Two of these side by side push a clamp's arm down, each carrying 9.9 kN in compression from an upper pivot to a lower one 26 mm away. At the upper pivot the link is fixed on a bush spigot of 14.03 mm, 4.9 mm long; at the lower it swings 62° on a greased 9.94 mm pin end, 5 mm long, between the arm's face and a handle leg 5.8 mm from that face. The closed handle stops against the link's rear edge, on a 4 mm land centred 12.4 mm up from the lower pivot and 10.5 mm off the line of pivots, leaning 2.2° inward towards the top; the handle's wall also stands 10.3 mm behind the upper pivot, and the frame leaves 16 mm round the lower one. 10,000 a year.

Everything the link does lies in one plane, so it is a flat blank of 16MnCr5, 5 thick, which leaves 0.8 in the 5.8 space.

The outline is two arcs joined by straight flanks. The upper has a radius of 10, to pass the handle's wall with 0.3 to spare. The lower has 11, which puts the rear flank on the handle's land at the right lean. Only 3 mm of metal surrounds the upper seat, but the load is compressive and presses towards the lower pivot, into the full width.

Both holes are drilled in a jig and ground after case hardening, since a punched wall is too rough for a fit. The 14 hole is 0.03 tight on the spigot, with 0.4 chamfers to clear the root of its shoulder. The 10 hole runs straight on the pin with 0.06 of play. The hard skin serves as bearing and as stop, so no lower bush is needed.

The part in build123d (millimetres):

```python
"""Link, laid flat: x to the rear, y up. The origin is the clamp's, 97 below the upper pivot C."""

from math import acos, degrees
from build123d import *

C = Vector(0, 97)  # links in lever
D = Vector(1.3, 71)  # links on arm, behind the line from C to the lever's pivot on the frame: 2 degrees of the lever past dead centre
BORE, SPACER_SEAT = 10, 14  # holes at D and at C; two links share the toggle's 20 kN
SINK = 0.4  # chamfer of the 14 hole, clear of the 0.3 root radius at the spigot's shoulder
SHEET = 5
LINK_TOP_R, LINK_FOOT_R = 10, 11
LINK_OUTLINE = [(D.X, D.Y, LINK_FOOT_R), (C.X, C.Y, LINK_TOP_R)]


def tangents(circles):
    """Straight runs of an outline that goes anticlockwise round circles (x, y, r); r < 0 is a hollow."""
    runs = []
    for (x0, y0, r0), (x1, y1, r1) in zip(circles, circles[1:] + circles[:1]):
        span = Vector(x1 - x0, y1 - y0)
        out = span.normalized().rotate(Axis.Z, -degrees(acos((r0 - r1) / span.length)))
        runs.append((Vector(x0, y0) + out * r0, Vector(x1, y1) + out * r1))
    return runs


def outline(circles):
    runs = tangents(circles)
    with BuildSketch(mode=Mode.PRIVATE) as sketch:
        with BuildLine():
            for (start, end), (onward, _) in zip(runs, runs[1:] + runs[:1]):
                Line(start, end)
                TangentArc(end, onward, tangent=end - start)
        make_face()
    return sketch.sketch


with BuildPart() as link:
    with BuildSketch():
        add(outline(LINK_OUTLINE))
    extrude(amount=SHEET)
    with Locations(C):
        Hole(SPACER_SEAT / 2)
    chamfer(link.edges(Select.LAST).filter_by(GeomType.CIRCLE), SINK)
    with Locations(D):
        Hole(BORE / 2)

result = link.part
```
